16,000 a year of these: the sliding guide between a camera slider's carriage and its anodised aluminium rail, four to a slider, one design for all places.

Distances run from the rail's inner face. The rail has a groove 2.8 mm wide and 3.4 mm deep, whose mouth opens into a 90 degree V, 4.6 mm wide at the face and 0.9 mm deep. On the other side is the carriage's skirt, 1.2 mm thick, its outside 0.5 mm from the rail. It has a notch 14.1 mm long and 6.35 mm high, which a lid closes from below. The notch's top lies 3.15 mm above the groove's middle. A backstop stands 3.8 mm from the rail at the front places. It is two posts, which leave 1.9 mm free to either side of the guide's middle. At the rear places a spring of 3.8 mm inside diameter pushes with 10.5 N instead, and the guide must be free to move out by 0.7 mm.

Each carries about 8 N up or down at 36 mm/s, which must cause no play, and up to 14 N when the slider is carried on end. No grease is allowed, and sand is about.

Running dry decides the material: acetal, in a bearing grade with 20 % PTFE. It is injection moulded and parted at the ears, clear of the running faces.

Two 45 degree flanks sit in the rail's V, so the spring's push removes play both sideways and up and down. They stay home up to 10.5 N of load, when one flank takes 2 x 10.5 / 1.41 = 15 N on about 16 mm², or 0.9 MPa. The ends slope too.

Beyond the flanks a 2.4 mm tongue reaches into the groove with 0.2 mm free above and below. When the slider is carried on end, 14 N push the shoe back a little, and the tongue then lands in the groove and holds it.

The body is 14 x 6.3 mm and fits the notch with 0.05 mm in total in height, so little play arises there. Ears 18 mm long behind the skirt stop the shoe from falling out toward the rail.

A 3.6 mm spigot on the back centres the spring. At the front places it stands free between the backstop's two posts.

The model, in CadQuery:

```python
"""Shoe. Ears behind the skirt, a spigot for the spring, 45 degree flanks and ends for the rail's V, and a tongue that
stands clear in the groove and lands only under overload; z runs toward the rail, whose inner face lies at z = 48"""

import cadquery as cq

RAIL_Y = 48
GUIDE_W = 2.8
GUIDE_V = 0.9
SHOE_L = 14
SHOE_EARS = 18
SHOE_H = 6.3
SHOE_BACK = 44.2
SHOE_EAR_T = 1.2
SHOE_SPRING_D = 5
SHOE_SPRING_WIRE = 0.6

face, tongue = RAIL_Y - 0.3, GUIDE_W - 0.4
flanks = GUIDE_W + 2 * (GUIDE_V + RAIL_Y - face)
root = face + (flanks - tongue) / 2

shoe = (
    cq.Workplane("XY", origin=(0, 0, SHOE_BACK))
    .rect(SHOE_EARS, SHOE_H)
    .extrude(SHOE_EAR_T)
    .edges("|Z")
    .fillet(0.5)
    .faces(">Z")
    .workplane()
    .rect(SHOE_L, SHOE_H)
    .extrude(face - SHOE_BACK - SHOE_EAR_T)
    .faces(">Z")
    .workplane()
    .rect(SHOE_L, flanks)
    .extrude(root - face, taper=45)
    .faces(">Z")
    .workplane()
    .rect(SHOE_L - flanks + tongue, tongue)
    .extrude(1.2)
    .faces(">Z")
    .edges()
    .chamfer(0.3)
    .faces("<Z")
    .workplane()
    .circle((SHOE_SPRING_D - 2 * SHOE_SPRING_WIRE - 0.2) / 2)
    .extrude(1.8, taper=6)
)

result = shoe
```
